We buy the shoulder's strain wave gear as loose components, and they need a housing that also carries the joint's main bearing. 300 a year.

Take the bearing's front face as z = 0, going back.
- Crossed roller bearing 60 × 90 × 13 mm. Its outer ring must be clamped by its faces against a flat ring that bolts on in front; it may be supported from behind only outside 82 mm diameter.
- Circular spline: face at 44 mm, 110 mm across, with a 90 mm pilot 3 mm high pointing forward. An O-ring of 90 × 1 mm seals here.
- Between them turns the flexible cup, 82 mm across, which goes oval as it runs. It is fitted from the spline's side.
- Twelve M5 screws on a 100 mm circle clamp ring, housing and spline to the motor's flange.
- The arm's bore round it all is 115 mm.

Peak torque is 250 Nm, and sideways swings tilt the bearing with up to 217 Nm. It runs in grease and warms by some 40 K.

A warm housing must not let go of the bearing. In aluminium, a 90 mm seat would grow 90 × 11.5e-6 × 40 = 0.04 mm more than the steel ring, so I use C45, turned in two chuckings, drilled and blackened.

The outside is 110 mm, matching the spline and clearing the arm's bore by 2.5 mm. The bearing's seat is 90.01 mm, so the ring slides in. It is 12.85 mm deep for a 13 mm ring: the front ring meets the bearing first and squeezes it. Behind it a lip 3 mm thick, bored to 82 mm, supports the outer ring alone.

The cup's room is 86 mm, 2 mm clear all round for its oval motion. At the back, a 90.04 mm bore takes the spline's pilot, with a small step at its mouth for the O-ring. Twelve 5.5 mm holes run the full 43.85 mm length, with about 2.2 mm of metal on each side of them at the bearing's seat.

CAD program (FreeCAD, mm):

```python
"""J2 (shoulder) gear housing. Z points forward, and z = 0 is the face that the arm is bolted to, 20 mm ahead of the bearing's front face."""

import math
import FreeCAD as App
import Part
from FreeCAD import Vector

LEAD_IN = 0.5
SLIP = 0.04
K5 = 0.01  # interference of a bearing's ring, or its play where it slides
CLEAR = {2: 2.4, 2.5: 2.9, 3: 3.4, 4: 4.5, 5: 5.5, 6: 6.6, 8: 9}


def polar(r, angle, x=0, y=0):
    return (x + r * math.cos(math.radians(angle)), y + r * math.sin(math.radians(angle)))


def circle_of(pcd, count, first=0):
    return [polar(pcd / 2, first + 360 * k / count) for k in range(count)]


SPLINE_HOLES = circle_of(100, 12, 15)
GEAR32 = dict(od=110, spline_t=14, pilot=90, pilot_h=3, room=86, long=42)
ROLLER_D = 90
ROLLER_W = 13
ROLLER_SHOULDERS = (68, 82)
ROLLER_FRONT = -20
CLAMP_PLATE_T = 3
OUTER_NIP = 0.15
ROLLER_BACK = ROLLER_FRONT - ROLLER_W
GEAR_HOUSING_FACE = ROLLER_FRONT - OUTER_NIP
CUP_FLOOR = ROLLER_BACK - CLAMP_PLATE_T
CUP_MOUTH = CUP_FLOOR - GEAR32["long"]
SPLINE_FACE = CUP_MOUTH + GEAR32["spline_t"]

GEAR_GROOVE = (1.5, 0.8)
EDGE = 0.3  # chamfer of the outer corners

outside = GEAR32["od"] / 2
groove = (GEAR32["pilot"] + 2.6) / 2
groove_end = SPLINE_FACE + GEAR_GROOVE[1]
pilot = (GEAR32["pilot"] + SLIP) / 2
pilot_end = SPLINE_FACE + GEAR32["pilot_h"] + LEAD_IN
room = GEAR32["room"] / 2
shoulder = ROLLER_SHOULDERS[1] / 2
seat = (ROLLER_D + K5) / 2

# (radius, z) up the outside, then down the bore
section = [
    (outside - EDGE, SPLINE_FACE),
    (outside, SPLINE_FACE + EDGE),
    (outside, GEAR_HOUSING_FACE - EDGE),
    (outside - EDGE, GEAR_HOUSING_FACE),
    (seat + EDGE, GEAR_HOUSING_FACE),
    (seat, GEAR_HOUSING_FACE - EDGE),
    (seat, ROLLER_BACK),
    (shoulder + EDGE, ROLLER_BACK),
    (shoulder, ROLLER_BACK - EDGE),
    (shoulder, CUP_FLOOR + EDGE),
    (shoulder + EDGE, CUP_FLOOR),
    (room, CUP_FLOOR),
    (room, pilot_end + EDGE),
    (room + EDGE, pilot_end),
    (pilot, pilot_end),
    (pilot, groove_end + EDGE),
    (pilot + EDGE, groove_end),
    (groove, groove_end),
    (groove, SPLINE_FACE + EDGE),
    (groove + EDGE, SPLINE_FACE),
]
profile = Part.Face(Part.makePolygon([Vector(r, 0, z) for r, z in section + section[:1]]))
housing = profile.revolve(Vector(0, 0, 0), Vector(0, 0, 1), 360)

# drive screws
length = GEAR_HOUSING_FACE - SPLINE_FACE
holes = [Part.makeCylinder(CLEAR[5] / 2, length + 1, Vector(x, y, SPLINE_FACE - 0.5)) for x, y in SPLINE_HOLES]

result = housing.cut(holes)
Part.show(result)
```
